The level outer arm of a hand-guided lifting machine needs its main beam. It rests on a round flange of 160 mm at the elbow axis and carries a flange of 115 mm under its far end, 1,000 mm away. Tool, wrist and a 50 kg load hang from the far flange with 0.8 kN. On the elbow's flange, screw heads 16 mm across stand as near as 46 mm to either side of the beam's middle line. A hose sleeve runs along the top in clips, each with one M4 screw, at 50, 80, 480, 840 and 960 mm from the elbow axis. Steel caps 3 mm thick and 57 mm wide are welded over both ends of the beam, 1.5 mm in from its sides; the rear one is a strip rolled round the upper heel, to 28 mm inside. People guide the arm by hand, so weight and sag should stay low. Indoor use; 120 a year.

A closed box section is stiff for its weight and gives both flanges a flat underside to be welded to. I take 80 mm high, 60 mm wide and 4 mm thick in S355. Half the width is 30 mm, which leaves 8 mm to the screw heads.

At the elbow flange's edge the moment is 800 x 0.92 = 736 N m, or about 33 MPa. The far end sags about 1 mm, and that, rather than strength, settles the height.

The tube is sawn to 1,116 mm. It runs 72 mm behind the elbow axis and 44 mm past the far one, so both round flanges stand out beyond its ends and can be welded there. The upper heel is rounded to 28 mm. Five M4 threads go through the top wall only, for the clips.

The part in FreeCAD (millimetres):

```python
"""Forearm tube."""

import math

import FreeCAD as App
import Part
from FreeCAD import Vector

FOREARM = 1000
FORE_W, FORE_H, FORE_WALL, FORE_R = 60, 80, 4, 7
FORE_BACK = 72
FORE_TIP = 44
FORE_ROUND = 28
END_INSET = 1.5
FORE_CLIPS = (50, 80, 480, 840, 960)  # the clips' screws, from the elbow axis


def rounded_bar(w, h, r):
    """A solid bar over the tube's length, its long edges rounded."""
    length = FORE_BACK + FOREARM + FORE_TIP
    bar = Part.makeBox(length, w, h, Vector(-FORE_BACK, -w / 2, -h / 2))
    return bar.makeFillet(r, [e for e in bar.Edges if e.BoundBox.XLength > length / 2])


def box_section(w, h, wall, r):
    return rounded_bar(w, h, r).cut(rounded_bar(w - 2 * wall, h - 2 * wall, r - wall))


arm = box_section(FORE_W, FORE_H, FORE_WALL, FORE_R)

# side view, with the upper back corner rounded
top = FORE_H / 2 + END_INSET
y = -FORE_W
a = Vector(-FORE_BACK, y, -FORE_H)
b = Vector(2 * FOREARM, y, -FORE_H)
c = Vector(2 * FOREARM, y, top)
d = Vector(-FORE_BACK + FORE_ROUND, y, top)
e = Vector(-FORE_BACK, y, top - FORE_ROUND)
k = FORE_ROUND * math.sqrt(0.5)
mid = Vector(-FORE_BACK + FORE_ROUND - k, y, top - FORE_ROUND + k)
side = Part.Wire([
    Part.LineSegment(a, b).toShape(),
    Part.LineSegment(b, c).toShape(),
    Part.LineSegment(c, d).toShape(),
    Part.Arc(d, mid, e).toShape(),
    Part.LineSegment(e, a).toShape(),
])
arm = arm.common(Part.Face(side).extrude(Vector(0, 2 * FORE_W, 0)))

depth = 2 * FORE_WALL
arm = arm.cut([Part.makeCylinder(4 / 2, depth, Vector(x, 0, FORE_H / 2 - depth)) for x in FORE_CLIPS])

result = arm.removeSplitter()
Part.show(result)
```
